An operator steers a balanced arm by two upright grips, one for each hand. They hang from the ends of a level cross tube. Its bore is 32.4 mm and it ends 220 mm from the middle.

Each hand should hold a vertical length 300 mm out from the middle, reaching down to about 310 mm below the cross tube's axis. A foam sleeve with a 5 mm wall will cover it. A button box sits just inboard, with its outer side 216 mm from the middle, and a gloved hand must fit between.

Normal effort is under 60 N, but allow for a 200 N shove at the lower end. Used all day indoors, 300 pieces a year.

One bent tube makes both the joint and the grip. I take 32 mm S235 tube, which slides into the cross tube's 32.4 mm bore with little play and is a good core for a foam-covered grip.

Its level leg goes 55 mm into the cross tube. The weld, run all round the rim, carries the bending and keeps it from turning or sliding out: with a 2 mm throat it sees about 40 MPa under the 200 N shove. The bore has 0.4 mm of play, so it only catches the tube if the weld cracks. It comes out for 10 mm, then turns down on a 70 mm radius, a little over twice the diameter, which bends without flattening much. The upright leg is 247 mm long and ends 317 mm below the axis.

With the foam on, 63 mm stays free beside the button box, enough for a glove. A 2 mm wall is enough: 200 N on a 317 mm lever is 63 N m, or 48 MPa. Left and right are the same piece.

CAD program (FreeCAD, mm):

```python
"""Handle. The origin is the tube's inner end, on the cross tube's axis and 165 mm from its middle; +x points outward and +z up."""

import math
import FreeCAD as App
import Part
from FreeCAD import Vector

BOOM_Z = 1665
HANDLE_D = 32
HANDLE_R = 70
HANDLE_LOW = 1348
HANDLE_WALL = 2


def sin(angle):
    return math.sin(math.radians(angle))


def cos(angle):
    return math.cos(math.radians(angle))


def bent_tube(d, bore, run, radius, angle, tail):
    """Starts along +x, bends toward -z."""
    outer = Part.Face(Part.Wire(Part.makeCircle(d / 2, Vector(0, 0, 0), Vector(1, 0, 0))))
    inner = Part.Face(Part.Wire(Part.makeCircle(bore / 2, Vector(0, 0, 0), Vector(1, 0, 0))))
    ring = outer.cut(inner).Faces[0]
    start = ring.extrude(Vector(run, 0, 0))

    ring = ring.translated(Vector(run, 0, 0))
    centre = Vector(run, 0, -radius)
    bend = ring.revolve(centre, Vector(0, 1, 0), angle)

    ring = ring.rotated(centre, Vector(0, 1, 0), angle)
    end = ring.extrude(Vector(tail * cos(angle), 0, -tail * sin(angle)))
    return start.multiFuse([bend, end]).removeSplitter()


HANDLE_RUN, HANDLE_DROP = 65, BOOM_Z - HANDLE_R - HANDLE_LOW

result = bent_tube(HANDLE_D, HANDLE_D - 2 * HANDLE_WALL, HANDLE_RUN, HANDLE_R, 90, HANDLE_DROP)
Part.show(result)
```
